Four of these bushes line up the two halves of an injection mould each time it closes, over a 350 mm stroke at up to 0.5 m/s, for 250,000 shots; with one mould a year, that makes four a year. Each receives a greased 50 g6 pillar from the front and sits in a steel block at 40 to 60 °C, in a 66 H7 bore that ends 84 mm in front of the block's back face. At that back face the bore has a 72 mm counterbore, 8.1 deep, and a flat plate with a 54 mm hole closes it from behind.

A pillar sliding 250,000 times needs a hard skin, and a tough core helps when it enters off-centre. So the bush is turned from 16MnCr5, case-hardened and ground inside and out.

The bore is ground to 50.015, near the middle of H7, which gives 0.009 to 0.050 of play on a g6 pillar across both tolerances. The outside is 66.01, a light fit that can be driven out again. The wall is 8 thick.

A 71 x 8 collar sits in the counterbore with 0.1 to spare, so the plate always seats on the block and never on the bush. At 83.5 long, the bush ends 0.4 below the front of its bore with the collar fully forward. The mouth is rounded R5 to lead the pillar in. An R1 groove next to the collar lets the grinding wheel run out.

CAD program (CadQuery, mm):

```python
"""Guide bush. Z = 0 is the back of the collar."""

import cadquery as cq

THICK = 96
RECESS_DEPTH = 12
BUSH_BORE, BUSH_SEAT, BUSH_MOUTH, BUSH_LONG = 50, 66, 5, THICK - RECESS_DEPTH - 0.5
BUSH_D, BUSH_GROUND = BUSH_SEAT + 0.01, BUSH_BORE + 0.015  # a light H7/k6 fit, as the collar holds it; the bore is H7
COLLAR_D = 71
COLLAR_HIGH = 8
RELIEF_R, CHAMFER = 1, 1  # grinding relief and edges of the turned pieces

bush = (
    cq.Workplane("XZ")
    .moveTo(BUSH_GROUND / 2, 0)
    .lineTo(COLLAR_D / 2, 0)
    .lineTo(COLLAR_D / 2, COLLAR_HIGH)
    .lineTo(BUSH_D / 2, COLLAR_HIGH)
    .threePointArc(
        (BUSH_D / 2 - RELIEF_R, COLLAR_HIGH + RELIEF_R),
        (BUSH_D / 2, COLLAR_HIGH + 2 * RELIEF_R),
    )
    .lineTo(BUSH_D / 2, BUSH_LONG)
    .lineTo(BUSH_GROUND / 2, BUSH_LONG)
    .close()
    .revolve(360, (0, 0, 0), (0, 1, 0))
)
bush = bush.faces("<Z").edges().chamfer(CHAMFER)
bush = bush.faces(">Z").edges(cq.selectors.RadiusNthSelector(0)).fillet(BUSH_MOUTH)
bush = bush.faces(">Z").edges(cq.selectors.RadiusNthSelector(-1)).chamfer(CHAMFER)

result = bush
```
